The open top of a small robot's floating hull is closed by a bolted lid on a soft gasket. This part gives the hull's rim a face for that gasket.

- Hull rim: 800 × 452 outside, aluminium walls 1.9 thick. The joint to it must be watertight.
- Lid screws, from the rim's centre: eleven M5 along each side at y ±237, from x −357 to 387 at 74.4 pitch; seven across each end at x ±411, at 78 pitch about the centre line.
- Metal bushes 10 mm in diameter stand on this face round each screw and set the gasket's height.
- Threads must survive repeated opening, and be replaceable.
- No more than 25 mm beyond the hull's walls, where the tracks run.
- Splash and silt; 30 needed a year.

One laser-cut frame of 5052 is welded onto the rim. A single piece has no joints across the gasket's path, and the alloy matches the walls.

It measures 840 × 492 mm outside with 14 mm corners, and its opening is flush with the walls' inner faces. It therefore stands 20 mm outboard and leaves the hull's mouth clear for trays and motors. The screws are 11 mm outside the walls, so water that follows a thread stays outside the hull.

The sheet is 3.04 mm thick, against the walls' 1.9 mm, to stay flat between screws and to hold pressed-in nuts. The 36 holes are 6.4 mm, the shank size of a self-clinching M5 nut. These go in from below after welding and coating, and a worn one can be pressed out.

The model, in CadQuery:

```python
"""Hull flange. x points to the bow, and the rim's centre lies at x = -7; z = 0 is the underside, which is welded to the rim."""

import cadquery as cq

SHEET = 1.9
THICK = 3.04
BEND_R = 2.0
CLINCH = {4: (5.4, 7.9), 5: (6.4, 8.7)}  # shank and body of a self-clinching nut
DECK_SCREW_XS = (-364, 8, 380)
HULL_STERN = -407
HULL_BOW = 393
HULL_HALF = 226
WALL_Y = HULL_HALF - SHEET
FLANGE_W, FLANGE_R, LID_SCREW_OUT, LID_END_PITCH = 20, 14, 11, 78
LID_SCREW_XS = [DECK_SCREW_XS[0] + i * (DECK_SCREW_XS[1] - DECK_SCREW_XS[0]) / 5 for i in range(11)]
LID_SCREW_Y = HULL_HALF + LID_SCREW_OUT
LID_ROWS = {  # by the way that each edge faces
    (0, 1): [(x, LID_SCREW_Y) for x in LID_SCREW_XS], (0, -1): [(x, -LID_SCREW_Y) for x in LID_SCREW_XS],
    (-1, 0): [(HULL_STERN - LID_SCREW_OUT, i * LID_END_PITCH) for i in range(-3, 4)],
    (1, 0): [(HULL_BOW + LID_SCREW_OUT, i * LID_END_PITCH) for i in range(-3, 4)]}
LID_SCREWS = [screw for row in LID_ROWS.values() for screw in row]


def rounded_plate(length, width, radius):
    return (
        cq.Workplane("XY", origin=((HULL_STERN + HULL_BOW) / 2, 0, 0))
        .rect(length, width)
        .extrude(THICK)
        .edges("|Z")
        .fillet(radius)
    )


opening = rounded_plate(HULL_BOW - HULL_STERN - 2 * SHEET, 2 * WALL_Y, BEND_R)
screw_holes = cq.Workplane("XY").pushPoints(LID_SCREWS).circle(CLINCH[5][0] / 2).extrude(THICK)

flange = (
    rounded_plate(HULL_BOW - HULL_STERN + 2 * FLANGE_W, 2 * (HULL_HALF + FLANGE_W), FLANGE_R)
    .cut(opening)
    .cut(screw_holes)
)

result = flange
```
